In a prosthetic index finger this part takes the tendon's pull and bends the finger's outer joint along with its knuckle. With the finger open, measured from the knuckle axis (y to the finger's back, z along it), it hinges on a 2.5 mm pin at y 0, z −5 and drives another at y 6.2, z 31.1. A 4 mm knuckle pin crosses at the origin and must stay clear. The hinge's mount has a slot 6.4 mm wide with a 2.4 mm web in its middle; the driven joint has a slit 1.5 mm wide. The 1.2 mm tendon comes from a guide at y −8, z −13.5, pulls up to 215 N, and needs a lever of 7 mm or more about the hinge. Its length is set on the bench, finger by finger. With the fingertip held back, the part pushes the driven pin with about 140 N. 200 a year.

The narrow end decides the material. It must fit a 1.5 mm slit, so the tongue is 1.3 mm thick, and its eye presses on the pin with 140 / (1.3 × 2.5) = 43 MPa. Milled 7075 has ample margin there.

The other end is 6 mm wide and forked by 3 mm, to straddle the mount's web. Its two prongs hook under the knuckle pin from the palm side, which lets the hinge lie right below the knuckle. The tendon rides over a 2.5 mm pin pressed between the prongs, and so pulls about 7.2 mm from the hinge with the finger open.

Behind the fork a block, 14.8 mm long and 7 mm deep, takes the tendon in a 1.5 mm hole. Two M2.5 screws, 7.5 mm apart, clamp it at the length wanted. The tail leaves sideways and is knotted in a 3.6 mm pocket, a second hold if the clamp slips.

The model, in build123d:

```python
"""Index link."""

import math
from build123d import *

RUN = 0.1  # a reamed bearing over its pin
METAL_PRESS = 0.02
UP = (Align.CENTER, Align.CENTER, Align.MIN)
DOWN = (Align.CENTER, Align.CENTER, Align.MAX)
MIDDLE_PIVOT = (1, 35)
LINK_PIVOT = {"digit": (-3.5, -4.5), "index": (0, -5)}
CRANK = (3.5, -5.5)  # the link's pin in the joint head, from the middle pivot
OPEN_BEND = 21  # of the middle joint
BOW_PIN = {"digit": (-5.3, -0.5), "index": (-4.8, 1.6)}  # the tendon passes over it
LINK_PIN = (2.5, 10)
CRANK_PIN = (2.5, 8)
SHORT_PIN = (2.5, 6)
LINK_WIDTH, FORK_GAP, TONGUE = 6, 3, 1.3
BLOCK_START, BLOCK_LENGTH, BLOCK_DEPTH, BLOCK_TILT = (-2.6, 7.3), 14.8, 7, 4.5
CLAMP_SCREWS, CLAMP_SCREW = (3.7, 11.2), (2.5, 5)  # places along the block; thread and length
CLAMP_HOLE = (2.05, 5.5)
CLAMP_THREAD = 4.7
TENDON_DEPTH = 4.9
TENDON_HOLE = (1.5, 14.2)
TENDON_MOUTH = 2.4
KNOT_HOLE = (1.85, TENDON_HOLE[1])  # diameter, place along the block: the tendon's tail comes out here and is knotted once it is set
KNOT_POCKET = 3.6  # in one side of the block's end, open to the back: the knot lies in it, clear of the joint head in a fist
EYE_RADIUS = 2.2


def turned(point, angle, about=(0, 0)):
    """A point of a plane, turned counter-clockwise."""
    u, v, a = point[0] - about[0], point[1] - about[1], math.radians(angle)
    return about[0] + u * math.cos(a) - v * math.sin(a), about[1] + u * math.sin(a) + v * math.cos(a)


def polar(radius, angle, about=(0, 0)):
    return turned((about[0] + radius, about[1]), angle, about)


def across(point, x=0):
    """The place of a pin or hole that runs along +x through the point (y, z)."""
    return Location(Plane((x, *point), x_dir=(0, 1, 0), z_dir=(1, 0, 0)))


def backward(point, y, way=1):
    """The place of a screw or hole that runs along y through the point (x, z)."""
    return Location(Plane((point[0], y, point[1]), x_dir=(1, 0, 0), z_dir=(0, way, 0)))


CRANK_OPEN = turned((MIDDLE_PIVOT[0] + CRANK[0], MIDDLE_PIVOT[1] + CRANK[1]), OPEN_BEND, MIDDLE_PIVOT)


def on_block(along, depth=0):
    """A point of the link's clamp block: along its face from the knuckle end, and below that face."""
    return turned((BLOCK_START[0] + depth, BLOCK_START[1] + along), -BLOCK_TILT, BLOCK_START)


def link_outline(kind):
    with BuildSketch() as outline:
        with BuildLine():
            under, over = polar(EYE_RADIUS, 160, CRANK_OPEN), polar(EYE_RADIUS, -25, CRANK_OPEN)
            Polyline(BLOCK_START, on_block(BLOCK_LENGTH), on_block(BLOCK_LENGTH, 2.2), under)
            ThreePointArc(under, polar(EYE_RADIUS, 70, CRANK_OPEN), over)
            FilletPolyline(over, on_block(BLOCK_LENGTH + 1.5, BLOCK_DEPTH), on_block(0, BLOCK_DEPTH), radius=4)
            chest = (-7.8, -2.5)
            if kind == "index":  # its prongs hook under the knuckle pin
                heel = [polar(LINK_PIN[0], angle, LINK_PIVOT[kind]) for angle in (90, 0, -70)]
                FilletPolyline(on_block(0, BLOCK_DEPTH), (-2.5, 1.8), (-2.5, heel[0][1]), heel[0], radius=2.2)
                ThreePointArc(*heel)
                ThreePointArc(heel[2], (-5.2, -6.8), chest)
            else:
                FilletPolyline(on_block(0, BLOCK_DEPTH), (-3.6, 1), (-0.7, -4.6), (-3.6, -9), radius=2.6)
                Polyline((-3.6, -9), (-7.2, -9), chest)
            ThreePointArc(chest, (-6.5, 3), BLOCK_START)
        make_face()
    return outline.sketch


kind = "index"

with BuildPart() as link:
    with BuildSketch(Plane.YZ):
        add(link_outline(kind))
    extrude(amount=LINK_WIDTH / 2, both=True)
    with Locations(Pos(0, *BLOCK_START) * Rot(-BLOCK_TILT, 0, 0)):
        Box(FORK_GAP, 40, 30, align=DOWN, mode=Mode.SUBTRACT)
        with Locations(*[(side * (TONGUE + LINK_WIDTH) / 2, 0, BLOCK_LENGTH) for side in (-1, 1)]):
            Box(LINK_WIDTH, 40, 30, align=UP, mode=Mode.SUBTRACT)
        with Locations(across((TENDON_DEPTH, BLOCK_LENGTH), TONGUE / 2)):
            Cylinder(KNOT_POCKET / 2, LINK_WIDTH, align=UP, mode=Mode.SUBTRACT)
            Box(BLOCK_DEPTH, KNOT_POCKET, LINK_WIDTH, align=(Align.MIN, Align.CENTER, Align.MIN), mode=Mode.SUBTRACT)
        with Locations((0, TENDON_DEPTH, 0)):
            Cylinder(TENDON_HOLE[0] / 2, TENDON_HOLE[1], align=UP, mode=Mode.SUBTRACT)
            Cone(TENDON_MOUTH / 2, 0, 0.3 * TENDON_MOUTH, align=UP, mode=Mode.SUBTRACT)
        with Locations(*[backward((0, along), 0) for along in CLAMP_SCREWS]):
            Cylinder(CLAMP_SCREW[0] / 2, CLAMP_THREAD, align=UP, mode=Mode.SUBTRACT)
            Cylinder(CLAMP_HOLE[0] / 2, CLAMP_HOLE[1], align=UP, mode=Mode.SUBTRACT)
    for point, d in ((LINK_PIVOT[kind], LINK_PIN[0] + RUN), (CRANK_OPEN, CRANK_PIN[0] + RUN), (BOW_PIN[kind], SHORT_PIN[0] - METAL_PRESS),
                     (on_block(KNOT_HOLE[1], TENDON_DEPTH), KNOT_HOLE[0])):
        with Locations(across(point)):
            Cylinder(d / 2, 2 * LINK_WIDTH, mode=Mode.SUBTRACT)

result = link.part
```
